When an angler starts winding, a fixed ramp must push the open bail of a reel back over centre. This part links the two, inside a rotor arm. Origin: bail pivot; z forward, x measured from the rotor's axis, outward along the arm's side.

- Bail hub: inner face at x 31.1, with a 1.75 mm hole 2.3 mm deep. The hole moves from (y, z) = (2.0, 4.6) shut to (3.6, −3.5) open.
- Ramp: about 2 mm wide at 22.8 mm radius, its top rising from z −33.7 to −29.7. With the bail shut, stay clear of it; with the bail open, meet it.
- Rotor slot: 2.1 mm wide at y 5.3, x 20.1 to 30.5, guiding the lower end along z.
- Pocket: floor at x 27.9. Pass the 4.85 mm pivot boss, and a wall at y 7 that closes to y 6 beside the pivot.
- Push: 12 N along z.
- Wet; 100,000 a year.

A thin link with a hook at each end is a wire form. I use hard-drawn 304 stainless, which needs no coating in the wet, 1.5 mm thick to turn freely in the 1.75 mm hole.

The upper end bends outward and enters the hub by 2.1 mm. The lower end bends inward to x 20.8, past the ramp's centre. With the bail shut, this tail lies at z −24.6, well ahead of the ramp. Opening the bail drives it back by 8 mm into the ramp's path. The 12 N then acts about 6.6 mm from the bend: 79 N mm on 0.33 mm³, or some 240 MPa, which hard-drawn wire bears easily.

A straight wire between the ends would foul the pivot boss. So it has a knee at y 3.4, which passes the boss by 0.2 mm when shut. All corners are bent to a 1.5 mm centreline radius.

CAD program (FreeCAD, mm):

```python
"""Trip lever. Here the bail pivot is at z 40, and outward along the arm's side is -x."""

import FreeCAD as App
import Part
from FreeCAD import Vector
from math import cos, radians, sin, tan

PIVOT_Z = 40
TRIP_D = 1.5
WIRE_TIP = 33.2
PIN_R = 5
TRIP_PIN = Vector(-28.8, PIN_R * sin(radians(24)), PIVOT_Z + PIN_R * cos(radians(24)))
TRIP_KNEE = Vector(TRIP_PIN.x, 3.4, 40.6)
TRIP_TAIL = Vector(TRIP_PIN.x, 5.3, 15.4)
TRIP_END = -20.8
TRIP_LEVER = [
    Vector(-WIRE_TIP, TRIP_PIN.y, TRIP_PIN.z),
    TRIP_PIN,
    TRIP_KNEE,
    TRIP_TAIL,
    Vector(TRIP_END, TRIP_TAIL.y, TRIP_TAIL.z),
]  # its knee passes the pivot


def rounded_path(points, radius):
    """Wire through the points, with an arc of the given radius at each bend."""
    edges = []
    start = points[0]
    for before, corner, after in zip(points, points[1:], points[2:]):
        back = (before - corner).normalize()
        ahead = (after - corner).normalize()
        half = back.getAngle(ahead) / 2
        setback = radius / tan(half)
        arc_start = corner + back * setback
        arc_end = corner + ahead * setback
        arc_mid = corner + (back + ahead).normalize() * (radius / sin(half) - radius)
        edges.append(Part.LineSegment(start, arc_start).toShape())
        edges.append(Part.Arc(arc_start, arc_mid, arc_end).toShape())
        start = arc_end
    edges.append(Part.LineSegment(start, points[-1]).toShape())
    return Part.Wire(edges)


path = rounded_path(TRIP_LEVER, TRIP_D)
profile = Part.Wire(Part.makeCircle(TRIP_D / 2, TRIP_LEVER[0], Vector(1, 0, 0)))
lever = path.makePipeShell([profile], True, False)

result = lever
Part.show(result)
```
